Each arm of a racing quadcopter is held between two plates, and its underside must lie 5 mm above the lower one. The part that fills this gap also has to place the arm, and point it the right way, before the bolts go in. With x measured outward from the rotor's axis, the arm's root is 21 mm wide, ends at x = −94.5 with 2.5 mm corner radii, and narrows outward from x = −82. Four M3 bolts pass at x = −78 and −90, y = ±6.75.

A broken arm must slide out toward the motor while this part stays on the lower plate. Full thrust presses the arm's inner end down with about 34 N. The craft is flown outdoors in dry weather, must stay light, and uses 4,000 of these parts a year.

Two heights are wanted, a floor at 5 mm and something to locate the arm, so the part is routed from phenolic laminate with a recess 1 mm deep. It is bonded to the lower plate and stays there when an arm is changed.

The rim left round the recess is about 1.9 mm wide. It follows the root's end and both sides as far as x = −84, with 0.1 mm of play. Its straight sides, 7.4 mm long, hold the arm's direction to about 1.5° until the bolts take over. Beyond it the recess is open, so the arm slides straight out. Small chamfers at the mouth lead a new one in.

The 34 N is nothing to a solid floor, so a 14 × 6.5 mm window between the bolts takes out weight. It leaves 2 mm of wall beside each 3.2 mm hole.

CAD program (OpenSCAD, mm):

```openscad
// Arm spacer. Bonded on the bottom plate; its rim locates and clocks the arm before the bolts go in.

$fn = 96;
eps = 0.01;

// a seat under each arm; the width and height of the rim round the arm's root
SPACER_L = 5;
SPACER_RIM = [2, 1];
SPACER_PLAY = 0.1;
M3_HOLE = 3.2;
CORNER_R = 2.5;
ARM_ROOT = [-82, 10.5];
ARM_END = -94.5;
LOBE_U = -73;
ARM_BOLT_U = [-78, -90];
ARM_BOLT_V = 6.75;
// the seat's outer end, and that of its rim
SPACER_U = -74;
SPACER_RIM_U = -84;
SPACER_WINDOW = [14, 6.5];
WINDOW_R = 2;
RIM_CHAMFER = 0.6;

ARM_HOLES = [for (u = ARM_BOLT_U, s = [-1, 1]) [u, s * ARM_BOLT_V]];

// The half outline followed by its mirror image, as one closed loop.
function mirrored(half) =
    concat(half, [for (i = [len(half) - 1 : -1 : 0]) [half[i][0], -half[i][1]]]);

module rounded(radius) {
    offset(r = radius) offset(delta = -radius) children();
}

// The room for the arm's root, open toward the motor.
module spacer_pocket() {
    u = ARM_END - SPACER_PLAY;
    v = ARM_ROOT[1] + SPACER_PLAY;

    rounded(CORNER_R)
        translate([u, -v]) square([LOBE_U + 5 - u, 2 * v]);
    polygon(mirrored([
        [SPACER_RIM_U - RIM_CHAMFER, v],
        [SPACER_RIM_U, v + RIM_CHAMFER],
        [SPACER_RIM_U, 2 * ARM_ROOT[1]],
        [LOBE_U + 5, 2 * ARM_ROOT[1]]
    ]));
}

side = ARM_ROOT[1] + SPACER_RIM[0];
half = [
    [SPACER_U, ARM_ROOT[1] - 0.5],
    [ARM_ROOT[0], side],
    [ARM_END - SPACER_RIM[0], side]
];

module spacer() {
    difference() {
        linear_extrude(SPACER_L + SPACER_RIM[1])
            difference() {
                rounded(CORNER_R) polygon(mirrored(half));
                translate([(ARM_BOLT_U[0] + ARM_BOLT_U[1]) / 2, 0])
                    rounded(WINDOW_R) square(SPACER_WINDOW, center = true);
                for (p = ARM_HOLES)
                    translate(p) circle(d = M3_HOLE);
            }
        translate([0, 0, SPACER_L])
            linear_extrude(SPACER_RIM[1] + eps) spacer_pocket();
    }
}

spacer();
```
